- Keeps rain and dust out of a control box at a service hatch, to IP54.
- Everything is centred on the hatch, an opening of 170 x 170 mm in 2.5 mm steel sheet.
- The cover is a flat aluminium sheet, 214 x 214 x 2.5 mm.
- Eight M6 bolts hold the cover, at (±96, ±60) and (±60, ±96). They screw into rivet nuts with closed ends, which let no water through along the thread, and whose heads, 13 mm across, stand 1.5 mm proud of the wall. The cover is drawn down on these heads, metal to metal.
- The hatch is opened for service on the pole, and must seal again afterwards.
- Sun, rain and frost, -40 to +40 °C.
- Three hatches a breaker: 1,800 pieces a year.

The rivet nuts fix the gap at 1.5 mm, so the seal only has to be a little thicker and soft. I use closed-cell EPDM foam, 2 mm thick, which the cover squeezes by a quarter. Solid rubber would push back much harder, and the 2.5 mm cover would bow between bolts that are up to 120 mm apart. Closed cells don't soak up water, and EPDM stands weather and frost.

The gasket is a single frame, 214 mm outside and 170 mm inside, so it has no joints that could leak. Its land is 22 mm wide. Eight 13 mm holes let the heads of the rivet nuts through to the cover; if foam lay on the heads, the bolts would lose their tension as it settled. The holes leave 4.5 mm of foam on both sides, and water that creeps in along a bolt still meets a seal. A steel-rule die cuts outline, window and holes in one stroke.

The model, in CadQuery:

```python
"""End gasket."""

import cadquery as cq

SIDES = (-1, 1)
RIVET_NUT_HEAD = 13
GASKET_T = 2
HATCH_PITCH = (96, 60)
HATCH = 170
COVER = 214
HATCH_HOLES = [(a * u, b * v) for u, v in (HATCH_PITCH, HATCH_PITCH[::-1]) for a in SIDES for b in SIDES]

size = (COVER, COVER)
thickness = GASKET_T
hole = RIVET_NUT_HEAD
places = HATCH_HOLES
window = (HATCH, HATCH)
corner = 10

opening = (
    cq.Workplane("XY")
    .rect(*window)
    .extrude(thickness)
    .edges("|Z")
    .fillet(5)
)

sheet = (
    cq.Workplane("XY")
    .rect(*size)
    .extrude(thickness)
    .edges("|Z")
    .fillet(corner)
    .cut(opening)
    .faces(">Z")
    .workplane(origin=(0, 0, 0))
    .pushPoints(places)
    .hole(hole)
)

result = sheet
```
